Under the nose of a tipping tub, a sliding U-shaped rod serves as latch and lifting grip. Design what holds it.

Datum: the floor's underside, on the line of two M8 bolts 65 mm either side of centre. The rod's legs are 8 mm thick, run fore and aft 22 mm below datum and 45 mm either side of centre, and slide 10 mm. Their spacing varies by up to 2 mm from bending. Each leg carries a spring set up to 17 mm across, which needs 42 mm of length between two walls. At the rear wall each leg runs in a snap-in plastic bush, made for a 10.3 mm hole and sheet up to 2.3 mm thick.

The hand lifts with 300 N, 87 mm ahead of the bolts. A chassis part begins 16 mm behind them. Mud and rain; 50,000 a year.

Two walls and a mounting face make a channel, so I press it from 2 mm mild steel and powder coat it. It is 46 mm wide outside, which gives the springs their 42 mm, and 200 mm long. The rear wall stands 13 mm behind the bolts, clear of the chassis.

One leg fixes the rod's position in round holes: 8.6 mm in front and 10.3 mm behind for the bush. The other runs in slots of the same heights, 5 mm longer, so a rod bent slightly wide or narrow still slides.

Lifting levers the rod about the front wall. Each front hole takes about 335 N, which on 8 x 2 mm is 21 MPa. The walls are 32 mm deep, leaving at least 4.8 mm of steel under the holes. Their lower corners are rounded to 5 mm.

The part in OpenSCAD (millimetres):

```openscad
/*
Latch bracket.

x runs to the rear, z up. The origin lies on the floor's underside, midway between the walls, 10 mm ahead of the bolts' line.
FLOOR_Z, ROD_Z, LATCH_X and LATCH_BOLT_X are measured from the tub's tipping pivot.
*/

$fn = 96;

M8_HOLE = 8.5;
FLOOR_Z = -16;
SHEET_T = 2;
SHEET_BEND = 2.5;
LATCH_X = -446;
LATCH_W = 46;
LATCH_L = 200;
LATCH_H = 32;
LATCH_BOLT_X = -436;
LATCH_BOLT_Y = 65;
FOOT_R = 5;
ROD_HOLE = 8.6;
ROD_Y = 45;
ROD_Z = -38;
ROD_FLOAT = 5;  // the right leg runs in slots, which take up the scatter of the rod's bends
EYELET_HOLE = 10.3;
SIDES = [-1, 1];
eps = 0.01;

// Block from the foot of the walls up to top, with its upper long edges rounded.
// It runs past the foot and both ends by over.
module block(width, top, radius, over) {
    rotate([90, 0, 0])
        linear_extrude(LATCH_L + 2 * over, center = true)
            hull() {
                for (side = SIDES)
                    translate([side * (width / 2 - radius), top - radius])
                        circle(radius);
                translate([-width / 2, -LATCH_H - over])
                    square([width, 1]);
            }
}

// Side view of the bracket, with the lower corners of the walls rounded.
module side_outline() {
    hull() {
        for (side = SIDES)
            translate([side * (LATCH_L / 2 - FOOT_R), FOOT_R - LATCH_H])
                circle(FOOT_R);
        translate([-LATCH_L / 2, -1])
            square([LATCH_L, 1 + eps]);
    }
}

module slot(length, d) {
    hull()
        for (side = SIDES)
            translate([side * (length - d) / 2, 0])
                circle(d = d);
}

x = (LATCH_W - SHEET_T) / 2;

difference() {
    intersection() {
        difference() {
            block(LATCH_W, 0, SHEET_BEND + SHEET_T, eps);
            block(LATCH_W - 2 * SHEET_T, -SHEET_T, SHEET_BEND, 2 * eps);
        }
        rotate([90, 0, 90])
            linear_extrude(LATCH_W + 2 * eps, center = true)
                side_outline();
    }

    for (leg = [[-x, ROD_HOLE], [x, EYELET_HOLE]])
        translate([leg[0], 0, ROD_Z - FLOOR_Z])
            rotate([90, 0, 90])
                linear_extrude(2 * SHEET_T, center = true) {
                    translate([-ROD_Y, 0])
                        circle(d = leg[1]);
                    translate([ROD_Y, 0])
                        slot(ROD_FLOAT + leg[1], leg[1]);
                }

    for (side = SIDES)
        translate([LATCH_BOLT_X - LATCH_X, side * LATCH_BOLT_Y, -SHEET_T - eps])
            cylinder(d = M8_HOLE, h = SHEET_T + 2 * eps);
}
```
